We need the inboard half of a folding joint for a spraying drone's arm, 18,000 a year. Datum: x outward along the arm, z up.

- Inboard: a hexagonal aluminium tube, 36 mm across flats (within 0.3), corners R5, ending at x = -10. It has M3 threads top and bottom at x = -46 and -22.
- Outboard: the folding half meets yours at x = 26. It turns on a vertical M6 bolt at x = 0, y = 29, with a tongue 22 mm high. It folds 115 degrees toward +y, until its heel stops against your part at x = -7. A half cone on it, 34.8 mm across and 4.5 mm long, tapering 10 degrees a side, centres it.
- A hand-turned sleeve draws both together. Its trapezoidal inside thread is 42.9 mm at the crest, 46.5 mm at the root, pitch 3, and starts at x = 12.
- A parking clip, 8 mm thick and slotted 12.2 mm high, swings 145 degrees on a vertical M3 bolt at x = -6, y = -29. Stowed, it lies back along the tube, toward -x; it swings out through -y.

A 10 mm cable runs through the middle. Thrust is 120 N upward at x = 374. Expect chemical mist.

Socket, thread, lugs and clip pivot all belong on one piece, which at 18,000 a year means a moulding. PA6-GF30 gives the stiffness. The mould parts through the arm's axis, with slides for socket, bore and slot; both pivot holes are drilled afterwards so that they run true.

The socket is 46 mm deep. At its bottom it is 36.4 mm across flats, with 2.8 mm walls. The flats open 0.6 degrees a side toward the mouth, to 37.4 mm, because a parallel socket would drag on the slide's core. That thins the wall to 2.35 mm just behind the mouth's band.

The thinnest tube, 35.7 mm, has 0.7 mm of play at the bottom and 1.7 mm at the mouth, more than crush ribs can take up. So the tube is bedded in gap-filling epoxy over the socket's whole depth and held straight in a jig until it has set, with PTFE dummy screws to keep the threads clear. Only then is it screwed tight. The epoxy fills the play, and four screws hold the tube. The joint is not made to come apart again: a broken root is replaced together with its tube.

The nose carries four turns of thread on a 42.4 mm core. A slot 22 mm high opens it toward the pivot so that the tongue can swing in. The slot lies level with the arm's axis, where bending stress is least: 120 N x 348 mm = 42 N m gives about 11 MPa at the nose's end, where the conical seat thins the wall.

The lugs reach 23 mm above and below the axis and hold the bolt on both sides of the tongue. A small ledge stops the clip at the end of its swing.

The part in CadQuery (millimetres):

```python
"""Hinge root."""

import math
import cadquery as cq

DRAFT = 0.6  # mouldings, degrees
M3_CLEAR = 3.4
THREAD_FLANK, THREAD_CREST = 15, 0.3  # trapezoidal; the crest's width is a share of the pitch
TUNNEL_WALL = 3
HEX_AF = 36
HEX_R = 5
HEX_PLAY = 0.4
PIVOT_Y, PIVOT_BORE, LUG_R, LUG_Z = 29, 6.1, 7, 23
TONGUE_Z = 11
SOCKET_MOUTH, SOCKET_SEAT, HINGE_SCREWS, SOCKET_BANDS, SOCKET_BAND = -56, -10, (-46, -22), (-56, -35), (3, 1)
JOINT_X, HINGE_D, HINGE_RING, NOSE_BORE = 26, 42.4, 48, (32.6, 33.4)
CONE_D = 35
CONE_L = 4.5
CONE_ANGLE = 10
LOCK_PITCH, LOCK_TURNS, LOCK_FROM = 3, 4, 12.5
LOCK_THREAD = (HINGE_D, LOCK_PITCH, 1.8, 0.25)  # Tr 46 x 3: core, pitch, depth and gap
SLEEVE_FROM = 12
CLIP_AT = (-6, -29)
CLIP_T = 8
CLIP_SWING = 145
KNUCKLE_Z = 6
CLIP_Z = 15


def lean(depth, angle=DRAFT):
    return depth * math.tan(math.radians(angle))


def polar(radius, angle, aside=0):
    c, s = math.cos(math.radians(angle)), math.sin(math.radians(angle))
    return radius * c - aside * s, radius * s + aside * c


def across(x):
    return cq.Workplane("YZ", origin=(x, 0, 0))


def hexagon(flats, radius):
    corners = [polar(flats / math.sqrt(3), 60 * k) for k in range(6)]
    return cq.Sketch().polygon([*corners, corners[0]]).vertices().fillet(radius)


def rod(a, b, d, end_d):
    """A cone from point a to point b."""
    way = cq.Vector(*b) - cq.Vector(*a)
    return cq.Solid.makeCone(d / 2, end_d / 2, way.Length, cq.Vector(*a), way)


def boss(root, tip, d, angle=DRAFT):
    """A drafted boss, d across at its tip."""
    return rod(root, tip, d + 2 * lean(math.dist(root, tip), angle), d)


def holes(places, d, z):
    return cq.Workplane("XY", origin=(0, 0, -z)).pushPoints(places).circle(d / 2).extrude(2 * z)


def thread_turn(form):
    """One right-hand turn of an outside thread about Z."""
    core, pitch, depth, _ = form
    crest, foot, width = core / 2 + depth, core / 2 - 0.5, THREAD_CREST * pitch
    half = width / 2 + lean(crest - foot, THREAD_FLANK)
    return (
        cq.Workplane("XZ")
        .polyline([(foot, -half), (crest, -width / 2), (crest, width / 2), (foot, half)])
        .close()
        .sweep(cq.Wire.makeHelix(pitch, pitch, foot), isFrenet=True)
        .solids()
        .val()
    )


SOCKET_AF = HEX_AF + 2 * TUNNEL_WALL

ring, (cx, cy) = HINGE_RING / 2, CLIP_AT

# The socket and its bands
root = across(SOCKET_MOUTH).placeSketch(hexagon(SOCKET_AF, HEX_R + TUNNEL_WALL)).extrude(SOCKET_SEAT - SOCKET_MOUTH)
for x in SOCKET_BANDS:
    band = hexagon(SOCKET_AF + 2 * SOCKET_BAND[1], HEX_R + TUNNEL_WALL + SOCKET_BAND[1])
    root = root.union(across(x).placeSketch(band).extrude(SOCKET_BAND[0]))

# The nose and its thread
nose = (
    cq.Workplane("XZ")
    .polyline([
        (SOCKET_SEAT - 1, 0), (SOCKET_SEAT - 1, 20), (SOCKET_SEAT - 0.5, ring),
        (-LUG_R - 1, ring), (-LUG_R - 0.5, HINGE_D / 2),
        (SLEEVE_FROM - 4.5, HINGE_D / 2), (SLEEVE_FROM - 4, ring),
        (SLEEVE_FROM - 1.5, ring), (SLEEVE_FROM - 1, HINGE_D / 2),
        (JOINT_X, HINGE_D / 2), (JOINT_X, 0),
    ])
    .close()
    .revolve(360, (0, 0, 0), (1, 0, 0))
)
root = root.union(nose)
coil = thread_turn(LOCK_THREAD)
for turn in range(LOCK_TURNS):
    start = cq.Plane.named("YZ", (LOCK_FROM + turn * LOCK_PITCH, 0, 0))
    root = root.union(coil.moved(cq.Location(start)))

# The lugs and the clip's knuckle
for side in (1, -1):
    root = root.union(boss((0, PIVOT_Y, side * TONGUE_Z), (0, PIVOT_Y, side * LUG_Z), 2 * LUG_R - 1))
    root = root.union(boss((cx, cy, 0), (cx, cy, side * KNUCKLE_Z), CLIP_T + 0.8))
rib = cq.Workplane("XY").center(0, PIVOT_Y / 2 + 3).rect(4, PIVOT_Y - 6).extrude(LUG_Z - 2.5, both=True, taper=DRAFT)
left, right, top = SOCKET_SEAT - 1.3, LUG_R + 2, PIVOT_Y + LUG_R + 1
cheek = (
    cq.Sketch()
    .polygon([(left, 14), (right, 14), (right, top), (left, top), (left, 14)])
    .vertices(">X and >Y").fillet(7)
    .reset()
    .vertices("<X and >Y").fillet(1.5)
    .reset()
)
root = root.union(rib).union(cq.Workplane("XY").placeSketch(cheek).extrude(TONGUE_Z + 4, both=True, taper=DRAFT))
web = (
    cq.Workplane("XY")
    .polyline([(cx - 4.2, -19), (cx - 4.2, cy), (cx - 0.2, cy), (cx - 0.2, -19)])
    .close()
    .extrude(KNUCKLE_Z, both=True, taper=DRAFT)
)  # carries the clip's knuckle
stop = (
    cq.Workplane("XY", origin=(cx, cy, 0))
    .polyline([polar(t, 180 + CLIP_SWING, CLIP_T / 2 + off) for t, off in ((-2, 0), (10, 0), (10, 2.5), (-2, 4))])
    .close()
    .extrude(KNUCKLE_Z, both=True, taper=DRAFT)
)
root = root.union(web).union(stop)
root = root.union(boss((-38, -20, 0), (-38, cy + CLIP_T / 2, 0), 3, 20))  # the stowed clip rests here

# The gap between the root's lugs, which runs on through its nose
far = TONGUE_Z + lean(60)
slot = (
    across(-LUG_R)
    .polyline([(4, -TONGUE_Z), (64, -far), (64, far), (4, TONGUE_Z)])
    .close()
    .extrude(JOINT_X + LUG_R)
)
root = root.cut(slot)

# The bores
opening = lean(SOCKET_SEAT - SOCKET_MOUTH)
socket = (
    across(SOCKET_MOUTH)
    .placeSketch(hexagon(HEX_AF + HEX_PLAY + 2 * opening, HEX_R + opening))
    .extrude(SOCKET_SEAT - SOCKET_MOUTH, taper=DRAFT)
)  # the draft leads the tube in, and epoxy fills the play
root = root.cut(socket)
root = root.cut(rod((SOCKET_SEAT, 0, 0), (JOINT_X, 0, 0), *NOSE_BORE))
root = root.cut(rod((JOINT_X, 0, 0), (JOINT_X - 2 * CONE_L, 0, 0), CONE_D, CONE_D - 4 * lean(CONE_L, CONE_ANGLE)))
root = root.cut(holes([(x, 0) for x in HINGE_SCREWS], M3_CLEAR, SOCKET_AF))
root = root.cut(holes([CLIP_AT], 3.2, CLIP_Z))
root = root.cut(holes([(0, PIVOT_Y)], PIVOT_BORE, LUG_Z))

result = root
```
